Design the sliding block that holds a track's front idler axle and lets the track be tensioned. Datum: the axle's centre in mid travel, halfway between two 5 mm frame plates that stand 58 mm apart.

Each plate has a slot 42.4 mm high, from 21 mm ahead of the datum to 41 mm behind it. At axle height a round notch of 12 mm radius, centred 15 mm ahead of the datum, takes the slot's front end on to 27 mm for the idlers' bosses. The block slides 15 mm each way and the slots' ends stop it. The axle runs in two 15 x 35 x 11 bearings, and the idlers' 21 mm bosses reach in through the slots. An M8 jack screw comes from behind, 24 mm below the axle and 18 mm towards the outer plate. Track lugs pass 56 mm from the axle.

If the track jams in reverse, the axle is pushed back with 3.8 kN and down with 1.4 kN. The slots are greased, but mud gets in. 120 a year, half for each side of the vehicle.

The block has to guide, carry the bearings and take the screw, so I mill it from solid 6061-T6.

The body is 57.6 mm wide, 0.2 mm clear of each plate. From it a tongue 42 mm high and 32 mm long reaches 1 mm beyond each plate and slides in the slot. Both bearings sit in 34.98 mm press seats inside the body, flush with its sides. Only the tongues and the idlers' bosses then pass the slots, and a 36 mm opening in each tongue clears the boss.

The screw pushes 24 mm below the axle, so a jam tips the block with 3.8 x 24 = 91 N m. The tongues take that, with about 3.1 kN at their rear ends, shared by two plates; they are solid there. The screw has 20 mm of thread.

I drill and tap for the screw on both sides of the middle, so one piece fits left and right.

The part in CadQuery (millimetres):

```python
"""Idler carrier."""

import cadquery as cq

FRAME_GAP = 29
TUBE_HALF = 35
CARRIER_FORE = 24
CARRIER_AFT = 26
TONGUE_FORE = 6
TONGUE_HALF = 21
CARRIER_HALF = FRAME_GAP - 0.2
TONGUE_BORE = 36
JACK_DROP = 24
JACK_OFF = 18
JACK_THREAD = 20
B6202 = (15, 35, 11)
SEAT_FIT = 0.02
SIDES = (-1, 1)


def both_ends(points):
    return points + [(r, -z) for r, z in reversed(points)]


def block(x0, x1, y0, y1, z0, z1):
    return cq.Workplane("XY", origin=(x0, y0, z0)).box(x1 - x0, y1 - y0, z1 - z0, centered=False)


seat, floor = (B6202[1] - SEAT_FIT) / 2, CARRIER_HALF - B6202[2]
bore = (
    cq.Workplane("XZ")
    .polyline(both_ends([(0, floor), (15, floor), (seat, floor), (seat, CARRIER_HALF), (TONGUE_BORE / 2, CARRIER_HALF), (TONGUE_BORE / 2, TUBE_HALF), (0, TUBE_HALF)][1:]))
    .close()
    .revolve(360, (0, 0, 0), (0, 1, 0))
)

carrier = (
    block(-CARRIER_FORE, CARRIER_AFT, -JACK_DROP - 8, 26, -CARRIER_HALF, CARRIER_HALF)
    .union(block(-TONGUE_FORE, CARRIER_AFT, -TONGUE_HALF, TONGUE_HALF, -TUBE_HALF, TUBE_HALF))
    .cut(bore)
)

# 9 mm clearance from the fore end, its drill point running into the M8 thread
thread_end = CARRIER_AFT - JACK_THREAD
for s in SIDES:
    jack_hole = (
        cq.Workplane("XY", origin=(0, -JACK_DROP, s * JACK_OFF))
        .polyline([(-CARRIER_FORE, 0), (-CARRIER_FORE, 4.5), (thread_end, 4.5), (thread_end + 0.3, 4), (CARRIER_AFT, 4), (CARRIER_AFT, 0)])
        .close()
        .revolve(360, (0, 0, 0), (1, 0, 0))
    )
    carrier = carrier.cut(jack_hole)

result = carrier
```
